A cylinder rod and a guided slide never line up exactly. This piece holds a headed stud on the rod's end against a flat plate, yet lets the stud shift sideways.

- Stud: head 15 mm in diameter and 3.9 mm thick, shank 11 mm, on the joint's axis.
- Sideways freedom: at least 0.5 mm each way. End play: about 0.1 mm.
- Plate: flat, 3 mm thick at the joint, with three M3 × 10 screws through it on a 24 mm circle.
- Pull on the stud, away from the plate: 86 N every stroke. The push goes straight into the plate.
- Room: a stop bolt's head lies 22 mm from the axis. The stud's nut begins 29 mm from the plate.
- Dry, at 300 mm/s. 30 a year.

Every working surface is round about one axis, so this is a turned part in aluminium 6061-T6, with three tapped holes added.

A recess 17 mm in diameter and 4 mm deep takes the stud's head with 0.1 mm of end play. The 12.5 mm bore lets the 11 mm shank move 0.75 mm each way, and the head has 1 mm, so the shank touches first.

The pull lands on the ring between 12.5 and 15 mm, 54 mm². At 86 N that is 1.6 MPa.

The outside is 32 mm: the M3 threads on their 24 mm circle keep 2 mm of wall to the recess and 2.5 mm to the rim. The length of 13 mm comes from those threads. They are 9 mm deep with drill run-out beyond, and stay blind. The rim clears the stop bolt's head by 6 mm.

The part in build123d (millimetres):

```python
"""Joint cup."""

import math
from build123d import *

PITCH = {2: 0.4, 2.5: 0.45, 3: 0.5, 4: 0.7, 5: 0.8, 6: 1, 16: 1.5}
TAP_DRILL = {2: 1.6, 2.5: 2.05, 3: 2.5, 4: 3.3, 5: 4.2, 6: 5}
RUN_OUT = 2.5  # pitches of drilled hole under a blind thread
POINT = 140  # angle of the drills' points
LEAD_IN = 0.3
CUP_D, CUP_L = 32, 13
CUP_ROOM_D, CUP_ROOM, CUP_HOLE, CUP_PCD, CUP_TAP = 17, 4, 12.5, 24, 9
UP = (Align.CENTER, Align.CENTER, Align.MIN)
DOWN = (Align.CENTER, Align.CENTER, Align.MAX)
CUT = Mode.SUBTRACT


def facing(point, way):
    """A place on a face whose z points out of the metal."""
    return Plane(origin=point, z_dir=way).location


def through(d, depth):
    Cylinder(d / 2, depth, align=DOWN, mode=CUT)


def drilled(d, depth):
    through(d, depth)
    with Locations((0, 0, -depth)):
        Cone(0, d / 2, d / 2 / math.tan(math.radians(POINT / 2)), align=DOWN, mode=CUT)


def tapped(m, depth):
    drilled(TAP_DRILL[m], depth + RUN_OUT * PITCH[m])
    through(m, depth)


def disc(d, z0, z1, mode=Mode.ADD):
    with Locations((0, 0, z0)):
        Cylinder(d / 2, z1 - z0, align=UP, mode=mode)


def ends(part):
    rims = part.edges().filter_by(GeomType.CIRCLE).group_by(Axis.Z)
    return rims[0] + rims[-1]


CUP_SCREWS = [(CUP_PCD / 2 * math.sin(math.radians(a)), -CUP_PCD / 2 * math.cos(math.radians(a))) for a in (0, 120, 240)]

with BuildPart() as cup:
    disc(CUP_D, 0, CUP_L)
    disc(CUP_HOLE, 0, CUP_L, CUT)
    disc(CUP_ROOM_D, 0, CUP_ROOM, CUT)
    chamfer(ends(cup), LEAD_IN)
    with Locations(*[facing((x, y, 0), (0, 0, -1)) for x, y in CUP_SCREWS]):
        tapped(3, CUP_TAP)

result = cup.part
```
